We need the rotor of a small suction fan that should give 400 Pa and 3.2 litres of air a second at about 10,300 rpm, turning clockwise as seen from its inlet, on a motor rated at 3 mN m. Heights count from the motor's face: the housing's floor is at 2.0 mm; two screw heads, 5 mm wide and 17 apart, reach 4.1; the knurled 2 mm shaft ends at 10.0; and the cover, with a round inlet of 27 mm, lies at 13.0. The housing comes nearest at its tongue, 31.6 mm from the axis; fine dust gets past the filter, and the yearly number is 100,000.

Pressure comes from rim speed. At 58 mm the rim moves at 31 m/s, and 1.2 x 31.3² = 1,180 Pa, of which 400 is a third: reasonable for backward blades, though it has to be measured. The diameter leaves 2.6 mm at the tongue.

Nine blades, 1.3 mm thick, start just inside the inlet's edge and sweep back by 50 degrees. Backward blades ask less torque than forward ones when the flow rises, which suits a small motor. They stand 6.4 mm high on a 1.3 mm disc and are open on top, so the mould simply pulls apart. The cover closes them with a gap of 0.7 mm. Below, the disc clears the screw heads by 0.5.

A 6 mm hub grips the shaft with 0.04 mm of interference over 4.2 mm; above that the bore widens slightly. The shaft enters from below, where its 2 mm knurl could shave the sharp edge of a plain 1.96 mm bore. A lead-in of 0.3 mm therefore opens the lower end to 2.56 mm; it costs 0.3 of the 4.5 mm that would otherwise grip. Acetal is tough enough for the press fit and moulds evenly, and nine equal blades keep the rotor near balance.

CAD program (FreeCAD, mm):

```python
"""Impeller. Turns clockwise, seen from above; its blades curve backward.
Heights count from the disc's underside, which lies 4.6 mm above the motor's face."""

import math
import FreeCAD as App
import Part
from FreeCAD import Vector

DRAFT = 1
LEAD_IN = 0.4  # chamfer at the bore's upper end
ENTRY = 0.3  # lead-in at its lower end, where the knurled shaft enters
SHAFT_FIT = 0.04
MOTOR_SHAFT = 2
IMPELLER_D = 58
IMPELLER_H = 7.7
BLADES = 9
BLADE_T = 1.3
BLADE_SWEEP = 50
EYE_D = 27


def tan(degrees):
    return math.tan(math.radians(degrees))


def polar(r, degrees):
    return Vector(r * math.cos(math.radians(degrees)), r * math.sin(math.radians(degrees)), 0)


def slot(start, middle, end, width, z):
    """A level wire with round ends along a counter-clockwise arc through three points."""
    centre = Part.Circle(start, middle, end).Center
    w = width / 2

    def beside(point, outward, along):
        n = (point - centre).normalize()
        return point + n * outward + Vector(-n.y, n.x, 0) * along + Vector(0, 0, z)

    arcs = [
        Part.Arc(beside(start, w, 0), beside(middle, w, 0), beside(end, w, 0)),
        Part.Arc(beside(end, w, 0), beside(end, 0, w), beside(end, -w, 0)),
        Part.Arc(beside(end, -w, 0), beside(middle, -w, 0), beside(start, -w, 0)),
        Part.Arc(beside(start, -w, 0), beside(start, 0, -w), beside(start, w, 0)),
    ]
    return Part.Wire([arc.toShape() for arc in arcs])


def turned(points):
    """Revolves (r, z) points about z."""
    corners = [Vector(r, 0, z) for r, z in points]
    face = Part.Face(Part.makePolygon(corners + corners[:1]))
    return face.revolve(Vector(0, 0, 0), Vector(0, 0, 1), 360)


def peg(d, z0, z1, angle=DRAFT, tip=0):
    """A round boss of diameter d at z0, drafted toward z1, where it may end in a chamfer."""
    way, r = math.copysign(1, z1 - z0), d / 2 - abs(z1 - z0) * tan(angle)
    end = [(r + tip * tan(angle), z1 - way * tip), (r - tip, z1)] if tip else [(r, z1)]
    return turned([(0, z0), (d / 2, z0), *end, (0, z1)])


def seat(d, z0, z1, grip):
    """A hole that is drafted from its chamfer at z0, and straight over the last stretch, where it grips, up to the shaft's lead-in at z1."""
    start = z1 - math.copysign(grip, z1 - z0)
    r = d / 2 + abs(start - z0) * tan(DRAFT)
    return turned([(0, z0), (r + LEAD_IN, z0), (r, z0 + math.copysign(LEAD_IN, z1 - z0)), (d / 2, start),
                   (d / 2, z1 - math.copysign(ENTRY, z1 - z0)), (d / 2 + ENTRY, z1), (0, z1)])


r, plate = IMPELLER_D / 2, 1.3
disc = peg(IMPELLER_D, 0, plate, 2)

inner, outer = EYE_D / 2 - 1, r - BLADE_T
path = polar(inner, 0), polar((inner + outer) / 2, BLADE_SWEEP * 0.6), polar(outer, BLADE_SWEEP)
top_t = BLADE_T - 2 * (IMPELLER_H - plate) * tan(DRAFT)
blade = Part.makeLoft([slot(*path, BLADE_T, plate), slot(*path, top_t, IMPELLER_H)], True, True)
blades = [blade.rotated(Vector(0, 0, 0), Vector(0, 0, 1), i * 360 / BLADES) for i in range(BLADES)]

hub = peg(MOTOR_SHAFT + 4, plate, IMPELLER_H - 1.5, 3, tip=0.8)
impeller = disc.multiFuse(blades + [hub]).removeSplitter()
impeller = impeller.cut(seat(MOTOR_SHAFT - SHAFT_FIT, IMPELLER_H - 1.5, 0, 4.5))

result = impeller
Part.show(result)
```
